In a tool bag, a rivet gun's two sprung handles must be held shut at their ends by something the user can flick aside with a thumb. It hinges in a rubber lug 6 mm thick on one handle, which has a 1.6 mm cross hole; that hole's axis is the datum. The other handle's rubber grip is 23 mm thick, with back corners rounded to 9 mm. A shallow notch for the catch runs across its back, its floor 38.4 mm from the datum.

The handles push apart with about 7 N there. Squeezing them brings the notch a few millimetres nearer, which frees the catch. Swung aside, past the handles' ends, it comes to rest about 152° round, against the end of the first handle's grip, also 23 mm thick. It gets wet and is never oiled. 50,000 a year.

A closed loop of wire does the job in one piece. At 7 N strength hardly matters, but the wire has to spring into the lug and stay bright in the rain, so it is 1.8 mm stainless spring wire, type 301.

The two ends point at each other with 0.4 mm between them. They are spread and snap into the lug's hole from both sides, and the 1.6 mm rubber hole grips the 1.8 mm wire, so the loop stays where it is put.

The loop starts narrow at the lug and widens to 23.4 mm inside, 0.2 mm a side over the other handle's grip. Its far end lies 39.3 mm from the hinge, in the notch, and its corners are bent to 10.3 mm at the wire's centre to follow the grip's rounded back. All bends lie in one plane, and the tightest has an inside radius of 2.7 mm, 1.5 times the wire, which this hard wire can take.

The part in FreeCAD (millimetres):

```python
"""Latch."""

import math

import FreeCAD as App
import Part
from FreeCAD import Vector

GRIP_T = 23
LATCH_WIRE = 1.8
LATCH_L, LATCH_NARROW, LATCH_WIDE, LATCH_JOG, LATCH_R, LATCH_BOW = 39.3, 5.6, GRIP_T / 2 + 1.1, (11, 20), 3.6, 10.3


def latch_path():
    """The wire's centre line, in the plane XY, with the hinge along y."""
    half = [(0, 0.2), (0, LATCH_NARROW, LATCH_R), (LATCH_JOG[0], LATCH_NARROW, LATCH_R), (LATCH_JOG[1], LATCH_WIDE, LATCH_R), (LATCH_L, LATCH_WIDE, LATCH_BOW)]
    corners = half + [(x, -y, *r) for x, y, *r in reversed(half)]
    points = [Vector(c[0], c[1], 0) for c in corners]
    edges = []
    last = points[0]
    for before, corner, after, (_, _, r) in zip(points, points[1:], points[2:], corners[1:-1]):
        u, v = (corner - before).normalize(), (after - corner).normalize()
        half_angle = u.getAngle(v) / 2
        setback = r * math.tan(half_angle)
        start, end = corner - u * setback, corner + v * setback
        middle = corner + (v - u).normalize() * (r / math.cos(half_angle) - r)
        edges.append(Part.LineSegment(last, start).toShape())
        edges.append(Part.Arc(start, middle, end).toShape())
        last = end
    edges.append(Part.LineSegment(last, points[-1]).toShape())
    return Part.Wire(edges)


path = latch_path()
profile = Part.Wire(Part.Circle(Vector(0, 0.2, 0), Vector(0, 1, 0), LATCH_WIRE / 2).toShape())
result = path.makePipeShell([profile], True, False)
Part.show(result)
```
